We need the first link of a wafer robot's arm, 20 a year. It works in ISO class 2 air and is wiped with diluted alcohol. Datum: top face of the shoulder hub, x toward the elbow, z up.

- Hub: 54 mm across, bore 19 mm, four M5 threads on a 40 mm circle, at 45° to x. It drives with 16 N m, 34 N m at peak. A 3 mm hose leaves its slotted top and goes out downward at x 102.
- A fixed 75.6 mm pulley rises round the hub from below, z −24 to −13.
- Elbow at x 200: two bearings 37 × 7 mm, outer faces at z −10 and +8, with a 37.4 mm pulley below.
- Belt: 9 mm wide, 1.5 mm outside the pulleys, z −23 to −14. Its idler stands at x 115, y 19, adjustable 3 mm each way along y; its 18 mm foot is at z −8.
- A flat lid closes the underside at z −27.
- The forearm turns above z +9.

The fixed pulley comes up from below, so the link is a shell open downward that drops over it. It is milled from aluminium 6061-T6 and anodised; 20 a year would not repay a casting tool.

- **Outline:** rounds of 48 and 34 mm radius with 5 mm walls. The belt's back runs at 39.3 mm radius, 3.7 mm inside the wall.
- **Elbow:** the metal above the belt is 18 mm thick, which gives two 7 mm bearing seats and a 4 mm shoulder between them.
- **Shoulder:** here the pocket goes deeper and leaves an 8 mm roof. The hose gets 13 mm of height over the pulley.
- **Hub joint:** an 18.9 mm spigot centres the link in the hub's bore. At peak each of the four screws passes 34 / 0.020 / 4 = 425 N.
- **Idler:** its slot is open from above, so its screw can be reached with the lid on.
- **Lid:** two 12 mm bosses between the belt's runs take its screws.

CAD program (FreeCAD, mm):

```python
"""Upper arm. Heights count from the machine's floor; the hub's top face, the brief's datum, lies at z = 828."""

import math
import FreeCAD as App
import Part
from FreeCAD import Vector

UP = Vector(0, 0, 1)
DOWN = Vector(0, 0, -1)

SEAT_PRESS = 0.01
M4_PITCH, M4_CLEAR, M4_HEAD = 0.7, 4.5, 7
M5_CLEAR, M5_HEAD = 5.5, 8.5
BEARING_OUTSIDE, BEARING_WIDTH = 37, 7  # 6805
LEAD_IN = 0.5  # chamfer on the bearing seats
BELT_W = 9
LINK = 200
UPPER_ZS = (801, 836)
LINK_RS = (48, 34)
LINK_WALL = 5
LINK_FLOOR = 8
UPPER_BELT_Z = 805
HUB_SCREW_GRIP, HUB_SCREW_CIRCLE = 3.5, 40
LID_SCREW_LENGTH, LID_SCREW_GRIP, LID_SCREW_XS = 12, 4, (80, 150)
IDLER_D, IDLER_FOOT, IDLER_AT, IDLER_TAKE_UP = 16, 6, (115, 19), 3  # its place is measured from the large pulley
IDLER_SCREW_GRIP = 3.5


def two_rounds(first, second, apart, zs):
    """The solid that a taut cord closes round two wheels, the first on the z axis and the second along x."""
    lean = math.acos((first - second) / apart)
    c, s = math.cos(lean), math.sin(lean)
    a, b = Vector(first * c, first * s, zs[0]), Vector(first * c, -first * s, zs[0])
    d, e = Vector(apart + second * c, -second * s, zs[0]), Vector(apart + second * c, second * s, zs[0])
    wire = Part.Wire([
        Part.Arc(a, Vector(-first, 0, zs[0]), b).toShape(),
        Part.LineSegment(b, d).toShape(),
        Part.Arc(d, Vector(apart + second, 0, zs[0]), e).toShape(),
        Part.LineSegment(e, a).toShape(),
    ])
    return Part.Face(wire).extrude(Vector(0, 0, zs[1] - zs[0]))


def idler_slot(d, zs):
    """A hole at the idler, drawn out along y by its take-up to both sides."""
    slot = two_rounds(d / 2, d / 2, 2 * IDLER_TAKE_UP, (0, zs[1] - zs[0]))
    x, y = IDLER_AT
    slot.Placement = App.Placement(Vector(x, y - IDLER_TAKE_UP, zs[0]), App.Rotation(UP, 90))
    return slot


def seat_bore(d, length, at, way):
    """A bore with a lead-in at its mouth."""
    return [
        Part.makeCylinder(d / 2, length, at, way),
        Part.makeCone(d / 2 + LEAD_IN, d / 2 - LEAD_IN, 2 * LEAD_IN, at, way),
    ]


def tapped_hole(d, pitch, depth, at):
    """Blind holes are tapped 1.5 pitches past the tip and drilled 2 further."""
    depth += 1.5 * pitch
    return [
        Part.makeCylinder(d / 2, depth, at),
        Part.makeCylinder((d - pitch) / 2, depth + 2 * pitch, at),
    ]


def bearing_pair(x, low, top):
    """Seats for two 6805 bearings, one from each face, with a shoulder between them."""
    tools = [Part.makeCylinder((BEARING_OUTSIDE - 3) / 2, top - low, Vector(x, 0, low))]
    for z, way in ((low, UP), (top, DOWN)):
        tools += seat_bore(BEARING_OUTSIDE - SEAT_PRESS, BEARING_WIDTH, Vector(x, 0, z), way)
    return tools


(low, top), (big, small) = UPPER_ZS, LINK_RS
roof, housing = top - LINK_FLOOR, top - 18
idler_z = UPPER_BELT_Z + BELT_W + IDLER_FOOT

arm = two_rounds(big, small, LINK, UPPER_ZS)
arm = arm.makeChamfer(1, [e for e in arm.Edges if abs(e.CenterOfMass.z - top) < 1e-4])
arm = arm.cut(two_rounds(big - LINK_WALL, small - LINK_WALL, LINK, (low, housing)))
arm = arm.cut(two_rounds(big - 2 * LINK_WALL, 28, 42, (low, roof)))
arm = arm.cut(idler_slot(IDLER_D + 4, (idler_z - 2, idler_z)))

bosses = [Part.makeCylinder(18.9 / 2, 2, Vector(0, 0, roof - 2))]  # centres it on the hub
bosses += [Part.makeCylinder(12 / 2, housing - low, Vector(x, 0, low)) for x in LID_SCREW_XS]
arm = arm.multiFuse(bosses).removeSplitter()

for tool in bearing_pair(LINK, housing, top):
    arm = arm.cut(tool)

holes = []
for x in LID_SCREW_XS:
    holes += tapped_hole(4, M4_PITCH, LID_SCREW_LENGTH - LID_SCREW_GRIP, Vector(x, 0, low))

head_z = top - 4.5
for k in range(4):
    angle = math.radians(45 + 90 * k)
    x, y = HUB_SCREW_CIRCLE / 2 * math.cos(angle), HUB_SCREW_CIRCLE / 2 * math.sin(angle)
    holes.append(Part.makeCylinder(M5_CLEAR / 2, HUB_SCREW_GRIP, Vector(x, y, head_z), DOWN))
    holes.append(Part.makeCylinder((M5_HEAD + 1) / 2, 5, Vector(x, y, head_z)))

head_z = idler_z + IDLER_SCREW_GRIP
holes.append(idler_slot(M4_CLEAR, (idler_z, head_z)))
holes.append(idler_slot(M4_HEAD + 1, (head_z, head_z + 13)))

for hole in holes:
    arm = arm.cut(hole)

result = arm.removeSplitter()
Part.show(result)
```
